Each of a mobile robot's eight curved bumper panels has its own sensors and circuit board. This part holds them behind the panel. Heights are from the floor; angles are from the panel's middle, positive to the right seen from outside.
- Panel: inner radius 264.5 mm, one 2.5 mm screw hole at -4.5°, height 134.
- Three sensors, 20 x 11 x 6 mm deep, at -12°, 3° and 18°, height 93. One of 22 x 24 x 6 mm at -4.5°, height 86. Their shoulders lie 0.3 mm inside the panel, their noses enter its windows, and their leads leave at the back.
- Board: 96 x 56 mm, upright and flat, 254 mm from the robot's axis, middle at height 139. Holes 88 x 48 mm apart for 2.2 mm tapping screws.
- Behind half of the boards, a battery's flat face 242 mm from the axis. The panel's mounts, at ±17°, end at height 74.
- Dry rooms, light knocks. 160 a year.

The part has to follow a curve on one side and carry a flat board on the other, with four pockets at different angles. Printed in PA12 powder, that costs no tool, and 160 a year wouldn't pay for a mould.

The sensor strip is 8.5 mm deep: 6 mm for the bodies and a little over 2 mm of floor behind them. The pockets are open toward the panel, so the panel itself shuts the sensors in. They have 0.25 mm of play all round, and a 7 mm hole in each floor lets the leads out.

Above the strip the wall thins to 3 mm. Four 6 mm bosses rise from it to the flat plane at 254 mm and take the board's screws in 1.7 mm pilots. One more boss meets the panel's single hole. One screw is enough, because the sensors' noses sit in the windows and stop the carrier from turning.

The model, in build123d:

```python
"""Panel carrier."""

import math
from functools import cache
from build123d import *

TAPPING_PILOT = 1.7
SKIN = 2  # the panel's thickness
BASE_R = 266.5
BASE_IR_Z, BASE_IR_AT = 93, (-12, 3, 18)
FLOOR_IR_Z = 86
FLOOR_IR_AT = -4.5
IR_BODY = (20, 11)
FLOOR_IR_BODY = (22, 24)
IR_DEEP = 6
CARRIER_SCREW_Z = 134
SENSOR_BOARD = (96, 56)
SENSOR_BOARD_HOLES = (88, 48)
PANEL_BOARD_Z, PANEL_BOARD_R = 139, 254
UP = (Align.CENTER, Align.CENTER, Align.MIN)
DOWN = (Align.CENTER, Align.CENTER, Align.MAX)


def sin(angle):
    return math.sin(math.radians(angle))


def cos(angle):
    return math.cos(math.radians(angle))


def corners_of(size, z=0):
    return [Pos(i * size[0] / 2, j * size[1] / 2, z) for i in (-1, 1) for j in (-1, 1)]


def facing(angle, radius, z):
    """A place on a cylinder, so many degrees from the front, with its z outward and its y up."""
    return Rot(0, 0, angle) * Pos(0, -radius, z) * Rot(90, 0, 0)


def drill(places, diameter, depth):
    with Locations(*places):
        Cylinder(diameter / 2, depth, align=DOWN, mode=Mode.SUBTRACT)


def profile(points, plane=Plane.XZ):
    with BuildSketch(plane) as sketch:
        Polygon(*points, align=None)
    return sketch.sketch


def sweep_round(points, half):
    """Revolves a (radius, z) section so many degrees to each side of the front."""
    revolve(profile(points, Plane((0, 0, 0), x_dir=(-sin(half), -cos(half), 0), z_dir=(-cos(half), sin(half), 0))), Axis.Z, 2 * half)


def band(inner, outer, low, high, half):
    sweep_round([(inner, low), (outer, low), (outer, high), (inner, high)], half)


def window(places, size, depth, radius=2):
    with BuildSketch(*[Plane(at) for at in places]) as sketch:
        RectangleRounded(*size, radius)
    extrude(sketch.sketch, -depth, mode=Mode.SUBTRACT)


IR_SET = 0.3  # of a sensor's shoulder, inside the skin


def pockets(places, body):
    """Seats that hold sensors against the skin, with a way for their leads."""
    with Locations(*[at * Pos(0, 0, -IR_DEEP) for at in places]):
        Box(body[0] + 0.5, body[1] + 0.5, IR_DEEP + 3, align=UP, mode=Mode.SUBTRACT)
    drill(places, 7, 20)


def board_place(radius, z):
    """A sensor board faces the middle of the robot."""
    return facing(0, radius, z) * Rot(0, 180, 0)


def board_bosses(at, height):
    with Locations(*[at * p for p in corners_of(SENSOR_BOARD_HOLES)]):
        Cylinder(3, height, align=DOWN)
    drill([at * p for p in corners_of(SENSOR_BOARD_HOLES)], TAPPING_PILOT, 5.6)


def screw_bosses(places):
    with Locations(*[at * Pos(0, 0, -1) for at in places]):
        Cylinder(3.2, 5.5, align=DOWN)
    drill([at * Pos(0, 0, 1) for at in places], TAPPING_PILOT, 8)


@cache
def make_panel_carrier():
    skin, high = BASE_R - SKIN, SENSOR_BOARD[1] / 2
    with BuildPart() as carrier:
        band(skin - IR_DEEP - 2.5, skin, BASE_IR_Z - 8.5, BASE_IR_Z + 8.5, max(BASE_IR_AT) + 3)
        band(skin - IR_DEEP - 2.5, skin, FLOOR_IR_Z - 15, BASE_IR_Z, 3.2 - FLOOR_IR_AT)
        band(skin - 3, skin, BASE_IR_Z, PANEL_BOARD_Z + high, 11)
        board_bosses(board_place(PANEL_BOARD_R, PANEL_BOARD_Z), 5.8)
        screw_bosses([facing(FLOOR_IR_AT, skin, CARRIER_SCREW_Z)])
        window([facing(4, skin + 1, PANEL_BOARD_Z)], (38, 36), 8, 5)
        pockets([facing(a, skin - IR_SET, BASE_IR_Z) for a in BASE_IR_AT], IR_BODY)
        pockets([facing(FLOOR_IR_AT, skin - IR_SET, FLOOR_IR_Z)], FLOOR_IR_BODY)
    return carrier.part


result = make_panel_carrier()
```
